At the top of a robot's lift tower, one piece steadies the ball screw, takes the blow when the carriage overruns upward, and closes the tower. From the quill's axis, measured back toward the frame: two damper studs, M6, at 27 mm, 43 to each side, together pushing up with 3.75 kN on average in a crash; the screw at 62 mm, with a 15 x 32 x 9 mm ball bearing on its end; and the top of an upright frame channel from 84 to 158 mm, 139 wide, with M6 threads at 91 (61 to each side) and 150 (52 to each side), and a 6 mm dowel and a 6 mm diamond pin, which locates only fore and aft; both stand 6 mm proud at 150 (41 to each side). Four nut screw heads, 8.5 mm across, on a 47 mm circle round the screw (11.75 ahead of it and behind, 20.35 to each side), may rise 5 mm past the underside. A sheet cover wraps round the edge at 69.5 mm from the quill's axis; its three M3 screws enter at half the plate's thickness, one at the nose and one on each side at 10 mm. The forearm is lifted by two M8 eyes, one of them here, at 120 mm on the centre line; in service a plug fills its thread. The tower swings with the arm, so weight counts. Need: 200 a year.

It is a cantilever: the dampers push 64 mm ahead of the frame's front screws. 3,750 N x 64 mm = 240 N m, and a plate 12.7 mm thick, less its two screw holes, sees about 76 MPa there. 6061-T6 yields near 275, which leaves room for the blow's peak.

A laser blank gives the outline, a half round of 69.5 mm running into straight sides, so that the cover lies against its edge and screws into it.

The bearing is pressed into a 9 mm seat, with a relief above it that keeps the inner ring free. 2.7 mm of plate remains on top, so the tower stays closed. Four pockets 6 mm deep clear the nut's screw heads.

Ahead of the dampers nothing loads the plate. There an 86 mm pocket, 9.5 mm deep, leaves a lid of 3.2 mm and saves about 0.15 kg at the arm's far end. The bearing seat is bored together with the two dowel holes, so that it stands over the screw's lower bearings. An M8 thread takes a lifting eye.

CAD program (FreeCAD, mm):

```python
"""Tower plate. z = 0 is the underside; the quill's axis is at x = -600, and +X runs back toward the frame."""

import math

import FreeCAD as App
import Part
from FreeCAD import Vector


def both_sides(*points):
    return [(x, side * y) for x, y in points for side in (1, -1)]


M = {3: {"pitch": 0.5, "core": 2.5, "clear": 3.4, "counterbore": 6.5, "depth": 8},  # depth: of a blind thread
     6: {"pitch": 1, "core": 5, "clear": 6.6, "counterbore": 11, "depth": 15}}
B7002 = {"outside": 32, "width": 9}
LEAD_IN = 0.5
PRESS = 0.025
DRILL_POINT = 140
DOWEL = 6
DOWEL_DEPTH = 8
SHEET = 1.52
COVER_SCREW = 3
LINK = 600
FORE_HALF = 71
QUILL_X = -LINK
SCREW_X = -538
SMALL_EYE = 8
TOWER_EYE = (-480, 0)
DECK_HALF = FORE_HALF - SHEET
BUMPER_STUD = (6, 6)
BUMPER_AT = (27, 43)
BUMPERS = both_sides((QUILL_X + BUMPER_AT[0], BUMPER_AT[1]))
BALL_PCD = 47
BALL_NUT_SCREWS = both_sides(*[(side * BALL_PCD / 2 * math.sin(math.radians(30)), BALL_PCD / 2 * math.cos(math.radians(30)))
                               for side in (1, -1)])
HEAD_ROOM = (11, 6)
BEARING_LIP = 3
TOWER_PLATE_T = 12.7
TOWER_PLATE_SINK = 6.5
TOP_FLOAT = 1  # the top bearing is pressed to a shoulder in the tower plate; the screw's journal slides in it, with this much free each way
TOWER_PLATE_POCKET, TOWER_PLATE_POCKET_X = (86, 9.5), -612  # across and deep: lightens the nose, which is only a lid
POST_DEPTH = 74
POST_BEAD = 14
POST_SCREW = 6
POST_DOWEL_Y = (-41, 41)
TOWER_BACK = -442
POST_X, POST_FRONT = TOWER_BACK - 8, TOWER_BACK - POST_DEPTH
POST_SCREWS, POST_DOWELS = both_sides((POST_X, 52), (POST_FRONT + POST_BEAD / 2, 61)), [(POST_X, y) for y in POST_DOWEL_Y]  # into the top of the frame channel
NOSE_SCREW_X = -590
FLIP = App.Rotation(Vector(1, 0, 0), 180)


def above(points, z):
    """Places on a face that looks up; the Z of a place points out of the metal."""
    return [App.Placement(Vector(x, y, z), App.Rotation()) for x, y in points]


def below(points, z):
    return [App.Placement(Vector(x, y, z), FLIP) for x, y in points]


def facing(points, normal):
    return [App.Placement(Vector(*p), App.Rotation(Vector(0, 0, 1), Vector(*normal))) for p in points]


def on_flanks(points, half):
    """Places at (x, height) on both side faces."""
    return [place for side in (1, -1) for place in facing([(x, side * half, h) for x, h in points], (0, side, 0))]


def turned(profile):
    """A solid of revolution about Z from (diameter, z) corners."""
    points = [Vector(d / 2, 0, z) for d, z in profile]
    face = Part.Face(Part.makePolygon(points + points[:1]))
    return face.revolve(Vector(0, 0, 0), Vector(0, 0, 1), 360)


def bore(shape, profile, places):
    """Sinks a hole of this (diameter, depth) profile at each place."""
    cutter = turned([(0, 0), *[(d, -depth) for d, depth in profile], *([(0, -profile[-1][1])] if profile[-1][0] else [])])
    return shape.cut([cutter.transformed(place.toMatrix()) for place in places])


def drill_tip(d):
    return d / 2 / math.tan(math.radians(DRILL_POINT / 2))


def plain(d, depth):
    return [(d, 0), (d, depth)]


def seat(d, depth):
    return [(d + 2 * LEAD_IN, 0), (d, LEAD_IN), (d, depth)]


def core_depth(m, depth=None):
    return (depth or M[m]["depth"]) + 3 * M[m]["pitch"]


def tapped(m, depth=None):
    depth, core, end = depth or M[m]["depth"], M[m]["core"], core_depth(m, depth)
    return [(m, 0), (m, depth), (core, depth), (core, end), (0, end + drill_tip(core))]


def reamed(d=DOWEL, depth=DOWEL_DEPTH):
    return [(d, 0), (d, depth), (d - 0.2, depth), (d - 0.2, depth + 1), (0, depth + 1 + drill_tip(d - 0.2))]


def counterbored(m, sink, through):
    return [(M[m]["counterbore"], 0), (M[m]["counterbore"], sink), (M[m]["clear"], sink), (M[m]["clear"], through)]


TOP_RELIEF = (B7002["outside"] - 2 * BEARING_LIP, B7002["width"] + TOP_FLOAT)
BUMPER_THREAD = BUMPER_STUD[1] + 1.5


def tower_plate_outline():
    start, end = Vector(QUILL_X, -DECK_HALF, 0), Vector(QUILL_X, DECK_HALF, 0)
    sides = Part.makePolygon([start, Vector(TOWER_BACK, -DECK_HALF, 0), Vector(TOWER_BACK, DECK_HALF, 0), end])
    nose = Part.Arc(end, Vector(QUILL_X - DECK_HALF, 0, 0), start).toShape()
    return Part.Face(Part.Wire(sides.Edges + [nose]))


TOWER_PLATE_EDGE_HOLES = on_flanks([(NOSE_SCREW_X, TOWER_PLATE_T / 2)], DECK_HALF) + facing([(QUILL_X - DECK_HALF, 0, TOWER_PLATE_T / 2)], (-1, 0, 0))
NUT_HEADS = [(SCREW_X + x, y) for x, y in BALL_NUT_SCREWS]

plate = tower_plate_outline().extrude(Vector(0, 0, TOWER_PLATE_T))
plate = bore(plate, seat(B7002["outside"] - PRESS, B7002["width"]) + [(TOP_RELIEF[0], B7002["width"]), TOP_RELIEF], below([(SCREW_X, 0)], 0))
plate = bore(plate, plain(*HEAD_ROOM), below(NUT_HEADS, 0))
plate = bore(plate, plain(SMALL_EYE, TOWER_PLATE_T), above([TOWER_EYE], TOWER_PLATE_T))
plate = bore(plate, plain(*TOWER_PLATE_POCKET), below([(TOWER_PLATE_POCKET_X, 0)], 0))
plate = bore(plate, counterbored(POST_SCREW, TOWER_PLATE_SINK, TOWER_PLATE_T), above(POST_SCREWS, TOWER_PLATE_T))
plate = bore(plate, reamed(), below(POST_DOWELS, 0))
plate = bore(plate, tapped(BUMPER_STUD[0], BUMPER_THREAD), below(BUMPERS, 0))
plate = bore(plate, tapped(COVER_SCREW), TOWER_PLATE_EDGE_HOLES)

result = plate
Part.show(result)
```
